Torch cooling water passes through a corner of an electrical cabinet. If a hose joint leaks there, the water must end up outside. Design the enclosure round the joints.

Datum: the corner where rear wall, door and lid meet, inside. X runs in from the rear wall, Y from the door, Z down from the lid.
- Two couplings come through the lid at X = 52.5, Y = 41 and 79.
- Two M20 hose glands are in the rear wall at the same Y, Z = 86.5.
- A drain with an 8 mm bore leaves the rear wall at Y = 118, Z = 106.
- Both hoses leave forward in a conduit, through an M32 gland at Y = 28, Z = 71.5.
- A servo drive begins at X = 88.5, Y = 56.5 and Z = 111.5, below the M32 gland.

The lid comes off for service and seals on a soft edge strip, 1.5 mm thick when squeezed. Water at 3 bar. 120 a year.

Rear wall and lid already close two sides, so the box needs only a floor and three walls. It is one blank of 1.5 mm DC01, laser-cut and bent up three times. Its two corners are welded shut, and its open edges are welded to the rear wall. It is coated with the cabinet, so no bare seam is left to rust.

Above the bends, the front wall runs on by 1.6 mm at both ends and each side wall by 1.6 mm at its front end, so that they meet edge to edge, with 0.1 mm of play each way. Walls no wider than their bends would leave a gap of 2.4 mm at each corner, too wide to weld reliably in sheet of 1.5 mm, and a leak there would drip toward the servo drive. The bends still leave a hole of 2 mm at the foot of each corner, level with the floor. It is filled with weld, and before coating 10 mm of water is stood on the floor, with the drain plugged, to show any leak.

It reaches 82.5 mm from the rear wall, which leaves 6 mm to the servo drive. It spans Y = 3 to 129 mm, so it takes in both couplings, both glands and the drain. The walls end in one plane, 1.5 mm below the lid, and the edge strip seals there.

The floor's upper face is at Z = 110. The drain's bore reaches from 102 to 110, so its lowest point is flush with the floor and no pool stays behind.

The front wall has one hole, 32.4 mm, for the conduit's gland. Past it the hoses run without joints.

The part in CadQuery (millimetres):

```python
"""Water box. Open to the rear wall and the lid; its two corners are welded shut.
The brief's datum lies at (-1204.5, -353, 961.5) here, and z points up."""

import cadquery as cq

CABINET_X = (-1206, -770)
CABINET_Z = (416, 960)
CABINET_T = 1.5


def block(x, y, z):
    """A box between the pairs x, y and z."""
    return cq.Workplane(origin=(x[0], y[0], z[0])).box(x[1] - x[0], y[1] - y[0], z[1] - z[0], centered=False)


def flange(place, turn, width, t, height):
    """Sheet that bends up from the floor's edge at place to a wall of that overall height; turn is its heading from x."""
    return (
        cq.Workplane("XZ")
        .moveTo(-t, 0)
        .lineTo(0, 0)
        .tangentArcPoint((2 * t, 2 * t))
        .lineTo(2 * t, height)
        .lineTo(t, height)
        .lineTo(t, 2 * t)
        .tangentArcPoint((-t, -t))
        .lineTo(-t, t)
        .close()
        .extrude(width / 2, both=True)
        .rotate((0, 0, 0), (0, 0, 1), turn)
        .translate(place)
    )


WATER_BOX = ((CABINET_X[0] + CABINET_T, -1122), (-350, -224), (850, CABINET_Z[1]))
GLANDS = {"conduit": (WATER_BOX[0][1], -325, 890)}
GLAND_THREADS = {"conduit": 32}

t, ((x0, x1), (y0, y1), (z0, z1)) = CABINET_T, WATER_BOX
box = block((x0, x1 - 2 * t), (y0 + 2 * t, y1 - 2 * t), (z0, z0 + t))
box = box.union(flange((x1 - 2 * t, (y0 + y1) / 2, z0), 0, y1 - y0 - 4 * t - 0.4, t, z1 - z0))
for y, turn in ((y0 + 2 * t, -90), (y1 - 2 * t, 90)):
    box = box.union(flange(((x0 + x1) / 2 - t, y, z0), turn, x1 - x0 - 2 * t - 0.4, t, z1 - z0))

# above the bends the walls run on and meet edge to edge, with 0.1 of play, for the corner welds
box = box.union(block((x1 - t, x1), (y0 + t + 0.1, y1 - t - 0.1), (z0 + 2 * t, z1)))
for y in (y0, y1 - t):
    box = box.union(block((x1 - 4 * t, x1 - t - 0.1), (y, y + t), (z0 + 2 * t, z1)))

conduit = (
    cq.Workplane("YZ", origin=GLANDS["conduit"])
    .circle((GLAND_THREADS["conduit"] + 0.4) / 2)
    .extrude(t + 0.1, both=True)
)

result = box.cut(conduit)
```
